A blown fuse link pushes up a button on its end plate. This part houses the button and its spring, and keeps sand out of them. Depths count inward from the plate's outer face.

- Plate: 2.5 mm thick, with a 5 mm hole. Behind it, a gasket with a 6.2 mm hole reaches to 3 mm.
- Spring: 4 mm outside, its lower end at 8.8 mm, pressing with up to 10 N.
- Button: 4 mm head, its top level with the plate when set. A 1.3 mm stem runs on into the sand.
- The stem widens at 13.8 mm deep. This part must stop that shoulder after a rise of 4.5 mm.
- Toward the head, from 8.5 mm deep, the stem thickens to a 2.4 mm shank. This part must stop that too, after a push of 0.5 mm inward.
- A copper foot stands 3.2 mm from the axis, from 3 to 9 mm deep.
- Sand grains from 0.2 mm; gas at 3 bar.
- It carries the small current that trips the signal.
- 100,000 a year.

Soft brass draws well, conducts, and can be swelled after fitting, so no screw or solder is needed. The cup is blanked, drawn and pierced on an eyelet press with a 0.3 mm wall.

It is 4.9 mm across, for the 5 mm hole, and its 4.3 mm bore takes head and spring. A rolled rim, 8 mm wide and 0.65 mm high, rests on the plate. Behind the plate a ring of the wall is swelled out by 0.35 mm a side, to 5.6 mm. It locks the cup against about 6 N of gas force, and still clears the gasket and the foot.

The floor's underside lies 9.3 mm deep, which gives the 4.5 mm of rise. Its upper face, at 9 mm, stops the shank after 0.5 mm of push. A 0.6 mm radius inside centres the spring. The floor's hole is 1.45 mm: the stem slides freely, yet the gap is at most 0.15 mm, too narrow for a grain of sand.

CAD program (OpenSCAD, mm):

```openscad
// Indicator cup. Its floor seats the spring, guides the button's stem and ends its travel both ways.

$fn = 96;
eps = 0.01;

PLATE_T = 2.5;
CUP_D = 4.9;
CUP_T = 0.3;
RIM_D = 8;
RIM_H = 0.65;
SEAT_D = 5;  // the plate's hole
SWELL = 0.35;  // a side; the cup is swelled behind the plate
SWELL_LAND = 0.3;
FLOOR_R = 0.6;
FLOOR_HOLE = 1.45;  // the stem leaves less room in it than a grain of sand needs
BUTTON_H = 0.8;
SPRING_D = 4;
SPRING_L = 8;
BORE_R = CUP_D / 2 - CUP_T;
SWELL_Z = (SEAT_D - CUP_D) / 2 - PLATE_T - SWELL - SWELL_LAND / 2;
SPRING_Z = -BUTTON_H - SPRING_L;
FLOOR_Z = SPRING_Z - FLOOR_R + sqrt(pow(FLOOR_R, 2) - pow(FLOOR_R - BORE_R + SPRING_D / 2, 2));  // the spring sits in the floor's radius

rim_w = RIM_D / 2 - BORE_R;
width = SWELL_LAND + 2 * SWELL;

module slot(w, h) {
    hull()
        for (side = [-1, 1])
            translate([side * (w - h) / 2, 0])
                circle(d = h);
}

// Half section of the curled rim
module rim() {
    difference() {
        translate([BORE_R + rim_w / 2, 0])
            difference() {
                slot(rim_w, 2 * RIM_H);
                slot(rim_w - 2 * CUP_T, 2 * (RIM_H - CUP_T));
            }
        translate([0, -RIM_D])
            square(RIM_D);
    }
}

// Half section of a solid body with a rounded bottom edge and a swell
module body(r, bottom, fillet_r, swell_w, top = 0) {
    hull() {
        translate([0, bottom])
            square([r - fillet_r, fillet_r]);
        translate([r - fillet_r, bottom + fillet_r])
            circle(fillet_r);
        translate([0, bottom + fillet_r])
            square([r, top - bottom - fillet_r]);
    }
    translate([0, SWELL_Z])
        polygon([
            [0, -swell_w / 2],
            [r, -swell_w / 2],
            [r + SWELL, -swell_w / 2 + SWELL],
            [r + SWELL, swell_w / 2 - SWELL],
            [r, swell_w / 2],
            [0, swell_w / 2]
        ]);
}

module cup() {
    rotate_extrude() {
        rim();
        difference() {
            body(CUP_D / 2, FLOOR_Z - CUP_T, FLOOR_R + CUP_T, width);
            body(BORE_R, FLOOR_Z, FLOOR_R, width - 2 * CUP_T * tan(45 / 2), top = eps);
            translate([0, FLOOR_Z - CUP_T - eps])
                square([FLOOR_HOLE / 2, CUP_T + 2 * eps]);
        }
    }
}

cup();
```
